Design the seat for a lift-out battery in a mobile robot; 400 a year.

The pack is 110 × 240 × 160 mm high, weighs 4.8 kg and has 5 mm rounded edges. Hall staff drop it in from above, often without looking. Your seat locates it sideways only; a separate bar clamps it from above.

Datum: the pack's centre, x to the tail along its 110 mm side. The seat stands on a coated mild steel bridge of the welded chassis. The bridge, flat on top, runs from x = −42 to +112, with a window from −3 to +73 that is 96 mm wide. Two upright rods for the clamp bar stand at x = −24, y = ±134, and the nuts at their feet reach in to y = ±128.

Braking reaches 3 m/s². The place is dry and dusty.

The pack needs a shallow box that it can't slide out of. Braking pushes it with only 4.8 × 3 = 14 N, so 2 mm sheet is ample. I use mild steel because the tray can then be welded to the bridge and coated with the chassis, with no screws under the pack.

The blank is cut by laser and its four sides are folded up 30 mm. That is low enough to drop the pack in easily. Inside it measures 112 × 242 mm, 1 mm clear all round. The bends' 2 mm inner radius stays clear of the pack's 5 mm edges. The corners are left open, so they need no welding.

Outside, the tray is 116 × 246 mm. Its long reach of ±123 mm keeps 5 mm from the rods' nuts. It overhangs the bridge's front edge by 16 mm, which the folded wall stiffens. A 60 × 150 mm window in the floor takes out about 0.14 kg.

CAD program (CadQuery, mm):

```python
"""Battery tray."""

import cadquery as cq

BATTERY_SIZE = (110, 240, 160)
TRAY_T = 2
TRAY_WALL = 30


def folded(width, length, thickness):
    """A sheet folded up along both sides, with an inner radius of its thickness, running along Y."""
    outside = (
        cq.Workplane("XY")
        .box(width, length, TRAY_WALL, centered=(True, True, False))
        .edges("|Y and <Z")
        .fillet(2 * thickness)
    )
    inside = (
        cq.Workplane("XY", origin=(0, 0, thickness))
        .box(width - 2 * thickness, length, TRAY_WALL, centered=(True, True, False))
        .edges("|Y and <Z")
        .fillet(thickness)
    )
    return outside.cut(inside)


x, y = [side / 2 + 1 + TRAY_T for side in BATTERY_SIZE[:2]]
sides = folded(2 * x, 2 * (y - 3 * TRAY_T), TRAY_T)
ends = folded(2 * y, 2 * (x - 3 * TRAY_T), TRAY_T).rotate((0, 0, 0), (0, 0, 1), 90)
opening = (
    cq.Workplane("XY")
    .box(60, 150, TRAY_T, centered=(True, True, False))
    .edges("|Z")
    .fillet(12)
)
tray = sides.union(ends).cut(opening)

result = tray
```
